Over the computer on a robot's deck we need a stand for the lidar and the camera mast, 100 a year, under a cover. Measure from the deck's surface, its front edge and its centre line. The stand's top is 101 mm up; the lidar's seat is at 35 mm with four M5 screws on a 70 circle, the mast's centre at 285, its foot 127 across and 72 along, with M6 screws at ±52 across and ±21 along, and leads drop through at the lidar (70, centre) and the mast (271, 38 to the right as seen from the front), which drains at the three points that mirror this one about its centre lines. M4 screws for the covers come at 110 and 215, on the centre line and ±52, and at 328.5, ±40. The deck offers M5 nuts at ±100 across, at 15, 165 and 300. The computer is 136 wide, 180 long and 56 high, centred at 200, with sockets that stand 6 mm out of both sides, 42 mm up, for its plugs. The front motors' leads rise through the deck at 80, ±50, and go out to both sides. A shove puts 200 N on the mast 377 mm above the top.

I fold one sheet of 4 mm 5052-H32 into a hat section: a top 160 mm wide, two walls and two feet. Folding gives the full height from one blank with no welds. Inside it is 152 wide, so the computer has 8 mm on each side, and its sockets 2 mm as the stand comes down over them.

The shove makes 200 x 0.377 = 75 N m at the mast's foot. Taken by two screws over 57 mm, that is about 660 N each. They stand 24 mm inside the walls, so the sheet's bending there is short, but I want it proved by a pull test.

The 4 mm thickness also gives the M4 cover screws a full diameter of thread, so no nuts are needed under the top. The feet reach ±110 and take six M5 screws.

Each wall has two windows, 90 x 46 with 12 mm corners. The rear pair lies beside the computer's plugs, the front pair passes the motors' and the lidar's leads, and all four let air through. Cable holes are 18 mm to take rubber bushes, and three 6 mm holes drain the mast.

CAD program (build123d, mm):

```python
"""Sensor bridge. x = 0 is the deck's centre line, positive to the right as seen from the front; y runs to the rear, with the deck's front edge at -305; z runs up, with the deck's surface at 339."""

import math
from build123d import *

CLEAR = {1.6: 1.8, 2: 2.4, 2.5: 2.9, 3: 3.4, 4: 4.5, 5: 5.5, 6: 6.6, 8: 9.0}
CHASSIS_L = 610
CHASSIS_TOP = 335
END_Y = CHASSIS_L / 2
DECK_T = 4
DECK_BEND = 5
DECK_Z = CHASSIS_TOP + DECK_T
BRIDGE_W, BRIDGE_T, BRIDGE_FOOT, BRIDGE_Z, BRIDGE_Y = 160, 4, 30, 440, (-END_Y, 30)
BRIDGE_SCREWS = [(s * 100, y) for s in (-1, 1) for y in (-290, -140, -5)]
PANEL_POST_X = 52
PANEL_POST_Y = (-195, -90)
PANEL_POSTS = [(s * PANEL_POST_X, y) for s in (-1, 1) for y in PANEL_POST_Y]
BONNET_SEAT_SCREWS = [(0, y) for y in PANEL_POST_Y]
BOW_SCREWS = [(-40, 23.5), (40, 23.5)]
LIDAR_Y = -270
SEAT_PCD = 70
HEAD_Y = -20
MAST_SCREWS = [(s * 52, y) for s in (-1, 1) for y in (-21, 21)]
MAST_CABLE = (38, -14)
DRAIN_D = 6
MAST_DRAINS = [(a * MAST_CABLE[0], b * MAST_CABLE[1]) for a, b in ((1, -1), (-1, 1), (-1, -1))]
BRIDGE_BUSH_D = 18
BRIDGE_BUSHES = [(MAST_CABLE[0], HEAD_Y + MAST_CABLE[1]), (0, LIDAR_Y + SEAT_PCD / 2)]
X, Y, Z = Vector(1, 0, 0), Vector(0, 1, 0), Vector(0, 0, 1)


def at(point, z_dir=Z, x_dir=None):
    """A place: its origin, where its z points and, if it matters, where its x points."""
    z_dir = Vector(z_dir).normalized()
    x_dir = Vector(x_dir or (X if abs(z_dir.X) < 0.9 else Y))
    return Location(Plane(Vector(point), x_dir - z_dir * x_dir.dot(z_dir), z_dir))


def polar(r, degrees):
    return r * math.cos(math.radians(degrees)), r * math.sin(math.radians(degrees))


def circle_of(pcd, count=4, first=45):
    return [polar(pcd / 2, first + 360 * k / count) for k in range(count)]


def both_sides(half):
    """A symmetric outline from its right half."""
    return [*half, *((-u, v) for u, v in half[::-1] if u)]


def outline(points, plane=Plane.XY):
    """A face through (u, v) corners; a third number rounds that corner."""
    face = Face(Wire.make_polygon([p[:2] for p in points]))
    for u, v, r in (p for p in points if len(p) > 2):
        face = face.fillet_2d(r, [min(face.vertices(), key=lambda c: math.hypot(c.X - u, c.Y - v))])
    return plane * face


def prism(points, plane, start, end):
    return Solid.extrude(outline(points, plane.offset(start)), plane.z_dir * (end - start))


def rectangle(u0, u1, v0, v1, r=0):
    return [(u, v, r) if r else (u, v) for u, v in ((u0, v0), (u1, v0), (u1, v1), (u0, v1))]


def rod(d, start, end):
    way = Vector(end) - Vector(start)
    return Solid.make_cylinder(d / 2, way.length, Plane(at(start, way)))


def drill(d, depth, points, into=-Z):
    add([rod(d, p, Vector(p) + into * depth) for p in points], mode=Mode.SUBTRACT)


def folded(path, t, r, plane=Plane.XY):
    """The section of bent sheet: path is its outer or inner face, the metal lies to the left of it, r is the inner radius."""
    points = [Vector(*p) for p in path]
    ways = [(b - a).normalized() for a, b in zip(points, points[1:])]
    left = [Z.cross(w) for w in ways]
    near, far = [tuple(path[0])], [tuple(points[0] + left[0] * t)[:2]]
    for k, p in enumerate(points[1:-1]):
        turns_left = ways[k].cross(ways[k + 1]).Z > 0
        q = p + (left[k] + left[k + 1]) * (t / (1 + left[k].dot(left[k + 1])))
        near.append((p.X, p.Y, r + t if turns_left else r))
        far.append((q.X, q.Y, r if turns_left else r + t))
    return outline([*near, tuple(path[-1]), tuple(points[-1] + left[-1] * t)[:2], *far[::-1]], plane)


BRIDGE_PATH = both_sides([(BRIDGE_W / 2 + BRIDGE_FOOT, DECK_Z + BRIDGE_T), (BRIDGE_W / 2, DECK_Z + BRIDGE_T), (BRIDGE_W / 2, BRIDGE_Z)])

with BuildPart() as bridge:
    extrude(folded(BRIDGE_PATH, BRIDGE_T, DECK_BEND, Plane.XZ.offset(-BRIDGE_Y[0])), amount=BRIDGE_Y[1] - BRIDGE_Y[0], dir=Y)
    drill(CLEAR[5], BRIDGE_T, [(x, y, DECK_Z) for x, y in BRIDGE_SCREWS], Z)
    drill(CLEAR[6], BRIDGE_T, [(x, HEAD_Y + y, BRIDGE_Z) for x, y in MAST_SCREWS])
    drill(CLEAR[5], BRIDGE_T, [(x, LIDAR_Y + y, BRIDGE_Z) for x, y in circle_of(SEAT_PCD)])
    drill(4, BRIDGE_T, [(x, y, BRIDGE_Z) for x, y in PANEL_POSTS + BOW_SCREWS + BONNET_SEAT_SCREWS])
    drill(BRIDGE_BUSH_D, BRIDGE_T, [(x, y, BRIDGE_Z) for x, y in BRIDGE_BUSHES])
    drill(DRAIN_D, BRIDGE_T, [(x, HEAD_Y + y, BRIDGE_Z) for x, y in MAST_DRAINS])
    add([prism(rectangle(y - 45, y + 45, 366, 412, 12), Plane.YZ, -BRIDGE_W, BRIDGE_W) for y in (-215, -65)], mode=Mode.SUBTRACT)  # cable and air ways

result = bridge.part
```
